Please design the base of a drone's body; 600 a year. The datum is the craft's middle, seen from above with the nose toward you: x right, y to the tail. A cover lies 25 mm above. M3 screws meet the base here:

- Arms, 25 mm square tubes on top, from above: (±39.0, ±88.7), (±59.7, ±96.2); from below, 2.9 mm: (±51.3, ±93.1). Each arm has a locating tab, 8 × 3 mm, at (±37.1, ±102.9), turned 20° from x along the arm.
- Posts: (±16, −172), (0, −121), (±42, 8), (±42, ±62), (±16, 150).
- Leg brackets, from below: (±9, ±76), (±28, ±76).
- Payload, 49 N, from below: (±37.5, ±37.5).
- Boards: (±15.25, ±66.75), (±15.25, ±97.25), (±30, −22), (±14, 4).
- Side pod, from below: (15, −134.5), (15, −144.5).

Cable ties 2.5 mm wide pass at (±12.4, ±41). Each arm lifts 76 N at (±180, ±140). The outer boards need air. Keep it light.

The plate ties four arms together and takes screws from both sides. I choose 3 mm 6061-T6, routed and anodised: it is stiff, and ductile enough for self-clinching nuts. These sit in 4.2 mm holes wherever a screw needs a thread. Screws that only pass through get 3.2 mm.

Ears 42 mm wide reach out under the arms. Their bending load passes the corners at waist and neck, so these have radii of 20 and 12 mm. The tab slots have 0.15 mm of play all round and relief holes in the corners, because a round cutter can't leave the square corner that a tab needs.

Six windows let air to the outer boards; none lies under the middle board. Pockets 2 mm deep, cut from below, save weight and leave a 1 mm floor. They keep away from every screw, post and arm, so each has its full 3 mm seat.

The part in CadQuery (millimetres):

```python
"""Bottom plate."""

import math
import cadquery as cq

SIDES = (-1, 1)
MOTOR_X, MOTOR_Y = 180, 140
SWEEP = 20  # of each arm from the cross axis
CORNERS = {"front left": (-1, -1), "front right": (1, -1), "rear right": (1, 1), "rear left": (-1, 1)}
PLATE = 3
TUBE = 25
INNER = TUBE / 2  # inner face of every plate that lies on a tube
M3_HOLE = 3.2
PRESS_NUT_HOLE = 4.2  # for an M3 self-clinching nut, pressed in after anodising
RELIEF = 2.2  # dog-bone in a routed corner that takes a square edge
TUBE_ROOT = -156
BOLT_END, BOLT_PITCH = 6, 22
BOLT_STATIONS = [BOLT_END + k * BOLT_PITCH for k in range(2)]  # from either end of a tube
ROOT_UPRIGHT = [TUBE_ROOT + a for a in BOLT_STATIONS]
ARM_SCREW_IN = 19
ROOT_TAB_AT, ROOT_TAB = -147, 8  # tabs of the root cheek locate the arm in bottom plate and deck
TAB_PLAY = 0.15
WAIST = 50  # half width
ROOT_EAR_END, ROOT_EAR_HALF, ROOT_EAR_CHAMFER = -122, 21, 5
NECK = 44  # half width where the gussets of nose and tail leave the arm roots
NOSE_EDGE = [(5, -162.5), (8.5, -167.5), (8.5, -175.5), (12.5, -179.5), (20, -179.5), (25, -174.5), (25, -162), (23, -153), (25, -146), (21, -132), (21, -127)]
TAIL_EDGE = [(31, 127), (31, 146), (21, 156)]
EDGE_R, NECK_R, WAIST_R = 3, 12, 20
POST_X, NOSE_POST_Y = 16, -172
TAIL_POST_Y = 150
WAIST_POST_X, WAIST_POST_Y, CORNER_POST_Y = 42, 8, 62
PLAIN_POSTS = [*[(s * POST_X, NOSE_POST_Y) for s in SIDES], (0, -121), *[(s * WAIST_POST_X, WAIST_POST_Y) for s in SIDES]]
TAIL_POSTS = [(s * POST_X, TAIL_POST_Y) for s in SIDES]  # the plug holder is screwed on top of them
CORNER_POSTS = [(sx * WAIST_POST_X, sy * CORNER_POST_Y) for sx, sy in CORNERS.values()]  # a pack stop is screwed on top of each, and a leg bracket under it
BODY_POSTS = PLAIN_POSTS + TAIL_POSTS + CORNER_POSTS
CABLE_TIE_SLOT = (3.5, 2.2)
CAP_TIE_Y, CAP_TIE_HALF = 41, 12.4  # each capacitor is tied down with its controller's leads
LOAD_HOLES = 75  # four M3 press nuts on this square take the dampers of a gimbal or the spacers of a tray
BOTTOM_WINDOWS = [*[(sx * 24, sy * 43, 10, 20) for sx, sy in CORNERS.values()], (0, -97, 18, 10), (0, 97, 18, 10)]  # air for the boards; none lies under the power board
WINDOW_R = 4
POCKET_DEPTH = 2  # pockets lighten the plate from below; every screw, standoff, bracket and arm keeps its full seat
BOTTOM_POCKETS = [*[(s * 19, 20, 34, 20) for s in SIDES], (0, -15, 50, 28), *[(0, s * 43, 16, 20) for s in SIDES], *[(s * 14, 130, 24, 24) for s in SIDES], (-5, -142, 22, 32)]
LEG_Y = 85
BRACKET_SCREW_XS, BRACKET_SCREW_IN = (9, 28), 9  # the row at the heel; the row at the toe goes into the corner standoffs
STACK_Y, STACK_HOLES = 82, 30.5
POWER_BOARD_HOLES = [(s * x, y) for s in SIDES for x, y in ((30, -22), (14, 4))]
POD_SCREWS = [(15, -134.5), (15, -144.5)]


def beside_arm(along, across):
    """Plan position of a point of the rear right arm; across is positive toward the tail."""
    c, s = math.cos(math.radians(SWEEP)), math.sin(math.radians(SWEEP))
    return MOTOR_X + along * c - across * s, MOTOR_Y + along * s + across * c


def arm_edge_at(x, across):
    """Where a line along the rear right arm reaches x."""
    x0, y0 = beside_arm(0, across)
    return x, y0 + (x - x0) * math.tan(math.radians(SWEEP))


def square(side):
    return [(sx * side / 2, sy * side / 2) for sx, sy in CORNERS.values()]


ROOT_SCREWS = [(sx * x, sy * y) for sx, sy in CORNERS.values() for x, y in (beside_arm(a, 0) for a in ROOT_UPRIGHT)]
ARM_SCREWS = [(sx * x, sy * y) for sx, sy in CORNERS.values() for x, y in [beside_arm(TUBE_ROOT + ARM_SCREW_IN, 0)]]
STACK_SCREWS = [(x, s * STACK_Y + y) for s in SIDES for x, y in square(STACK_HOLES)]
BRACKET_XS = [s * x for s in SIDES for x in BRACKET_SCREW_XS]
BRACKET_SCREWS = [(x, s * (LEG_Y - BRACKET_SCREW_IN)) for s in SIDES for x in BRACKET_XS]


def body_plate():
    """A plate with the outline that deck and bottom plate share."""
    shoulder = ROOT_EAR_END - ROOT_EAR_CHAMFER
    ear = [arm_edge_at(WAIST, -ROOT_EAR_HALF), beside_arm(shoulder, -ROOT_EAR_HALF), beside_arm(ROOT_EAR_END, ROOT_EAR_CHAMFER - ROOT_EAR_HALF),
           beside_arm(ROOT_EAR_END, ROOT_EAR_HALF - ROOT_EAR_CHAMFER), beside_arm(shoulder, ROOT_EAR_HALF), arm_edge_at(NECK, ROOT_EAR_HALF)]
    right = [*NOSE_EDGE, *[(x, -y) for x, y in reversed(ear)], *ear, *TAIL_EDGE]
    body = cq.Workplane("XY").polyline([*right, *[(-x, y) for x, y in reversed(right)]]).close().extrude(PLATE)
    body = body.edges("|Z").filter(lambda e: round(abs(e.Center().x), 2) not in (WAIST, NECK)).fillet(EDGE_R)
    for half_width, radius in ((WAIST, WAIST_R), (NECK, NECK_R)):  # the arms' bending load passes these corners
        body = body.edges("|Z").filter(lambda e: round(abs(e.Center().x), 2) == half_width).fillet(radius)
    body = body.pushPoints(BODY_POSTS).circle(M3_HOLE / 2).cutBlind(PLATE)

    x, y = beside_arm(ROOT_TAB_AT, INNER + PLATE / 2)
    length, width = ROOT_TAB + 2 * TAB_PLAY, PLATE + 2 * TAB_PLAY
    mortise = (
        cq.Workplane("XY")
        .rect(length, width)
        .extrude(PLATE)
        .rarray(length - 1.4, width - 1.4, 2, 2)
        .circle(RELIEF / 2)
        .extrude(PLATE)
    )
    for sx, sy in CORNERS.values():  # mortises for the root cheeks
        body = body.cut(mortise.rotate((0, 0, 0), (0, 0, 1), sx * sy * SWEEP).translate((sx * x, sy * y, 0)))
    return body


def pockets(layout, depth):
    """Each is given by x, y, width and length."""
    plan = cq.Workplane("XY")
    for x, y, width, length in layout:
        plan = plan.union(cq.Workplane("XY").center(x, y).rect(width, length).extrude(depth).edges("|Z").fillet(WINDOW_R))
    return plan


result = (
    body_plate()
    .pushPoints([*ROOT_SCREWS, *BRACKET_SCREWS, *POD_SCREWS, *square(LOAD_HOLES)])
    .circle(PRESS_NUT_HOLE / 2)
    .cutBlind(PLATE)
    .pushPoints([*STACK_SCREWS, *POWER_BOARD_HOLES, *ARM_SCREWS])
    .circle(M3_HOLE / 2)
    .cutBlind(PLATE)
    .pushPoints([(sx * CAP_TIE_HALF, sy * CAP_TIE_Y) for sx, sy in CORNERS.values()])
    .slot2D(*CABLE_TIE_SLOT, 90)
    .cutBlind(PLATE)
    .cut(pockets(BOTTOM_WINDOWS, PLATE))
    .cut(pockets(BOTTOM_POCKETS, POCKET_DEPTH))
)
```
